At each end of an air cylinder's stroke the piston needs a soft last contact. The part sits on a cushion tube that stands out of the cap. From the cap's face the tube has a neck 7 mm across and 2 mm long, then grows to 8 mm. The piston's flat metal face, with a 9 mm hole in the middle, must meet the part 3 mm from the cap's face. It may then travel less than 2 mm further, or the tube hits the piston. A 1.5 mm air hole opens in the cap's face, 9.7 mm off the axis, and must stay free. Steady thrust reaches 393 N. On the return stroke air comes out around the tube and must reach the whole piston at once. Temperature 0 to 60 °C; 8,000 a year.

TPU is soft enough to stretch over the 8 mm tube and snap into its neck, so the buffer needs no glue or screw. It is moulded and parted on its flat back.

A disc 1.9 mm thick fills the 2 mm neck. Its diameter is 16.5 mm, which stays 0.7 mm clear of the air hole's edge. On the disc stand four pads, which bring the height to the 3 mm that the stop asks for. The pads begin at 10 mm diameter, so they meet metal and not the piston's 9 mm hole.

A closed ring would seal against the piston, and the return air would push on its middle only. Gaps 3 mm wide between the pads let the air through. About 96 mm² of pad remains, so 393 N presses with 4 MPa. How far it gives in a hard stop needs a test.

CAD program (FreeCAD, mm):

```python
"""Buffer."""

import FreeCAD as App
import Part
from FreeCAD import Vector

TUBE_NECK = 7
BUFFER_D, BUFFER_WEB, BUFFER_H = 16.5, 1.9, 3
BUSH_BORE = 9

# Air passes between the pads, so the return stroke starts on the whole piston.
pad_h = BUFFER_H - BUFFER_WEB
buffer = Part.makeCylinder(BUFFER_D / 2, BUFFER_H)
buffer = buffer.cut(Part.makeCylinder(TUBE_NECK / 2, BUFFER_H))
buffer = buffer.cut(Part.makeCylinder(BUSH_BORE / 2 + 0.5, pad_h, Vector(0, 0, BUFFER_WEB)))
slot = Part.makeBox(2 * BUFFER_D, 3, pad_h, Vector(-BUFFER_D, -1.5, BUFFER_WEB))
for angle in (0, 90):
    buffer = buffer.cut(slot.rotated(Vector(0, 0, 0), Vector(0, 0, 1), angle))

result = buffer.removeSplitter()
Part.show(result)
```
